Rear wall of a jewellery drawer, 20,000 a year, to be made by a shop that cuts board.

Datum: centre of the drawer, with z = 0 at its covered underside. The drawer's side boards are 6 mm thick, their outer faces are 319 mm apart, and they end 89 mm behind the centre. The floor board is 3 mm thick, from z = 0.5 to 3.5, and reaches ±156.5 mm across and 89 mm back. All three join this wall.

A 0.5 mm cloth will be wrapped over the wall. The opening that the drawer passes through is 42.5 mm high, and the bay ends 94 mm behind the centre. Dividers inside stand up to z = 34.5.

Contents weigh 0.5 kg. A hard push down on the drawer's handle tips the rear up against the bay's ceiling with about 10 N.

Loads are small, so glue and a good fit decide the shape. I use 6 mm MDF, sawn to 319 x 40.5 mm and rebated on its inner face only, which lets the shop cut every joint from one side.

Each end has a rebate 6 mm long and 3 mm deep for a side board. The glue then holds on 9 mm of width, across the end and round the corner, where a plain butt joint has 6 mm. A 3 x 3 mm rebate along the foot takes the floor board flush with the underside.

Cutting to half the thickness leaves 3 mm of board behind each joint. The top is at z = 41, or 41.5 mm with its cloth. That clears the opening by 1 mm and stands 7 mm above the dividers.

The part in FreeCAD (millimetres):

```python
"""Tray back. x runs along the wall from its middle, and z is the drawer's.
y = 0 is the outer face of the cloth, 92.5 mm behind the drawer's centre, and y runs forward, into the drawer."""

import FreeCAD as App
import Part
from FreeCAD import Vector

WIDTH = 335
DEPTH = 200
SKIN = 0.5  # leatherette, velour and base felt
WALL = 6
PANEL = 3
REBATE = WALL / 2
GLUE_GAP = 0.2
RIM = WALL + 2 * SKIN  # a wrapped wall
INSIDE = (WIDTH - 2 * RIM, DEPTH - 2 * RIM)
DRAWER_PLAY = 0.5
TRAY_W = INSIDE[0] - 2 * DRAWER_PLAY
TRAY_H = 41.5
length = TRAY_W - 2 * SKIN
low = SKIN
high = TRAY_H - SKIN

board = Part.makeBox(length, WALL, high - low, Vector(-length / 2, SKIN, low))

floor_groove = Part.makeBox(
    length,
    REBATE,
    PANEL + GLUE_GAP,
    Vector(-length / 2, SKIN + WALL - REBATE, SKIN - GLUE_GAP),
)
end_rebates = [
    Part.makeBox(WALL, REBATE, high, Vector(x, SKIN + WALL - REBATE, 0))
    for x in (-length / 2, length / 2 - WALL)
]

result = board.cut([floor_groove] + end_rebates).removeSplitter()
Part.show(result)
```
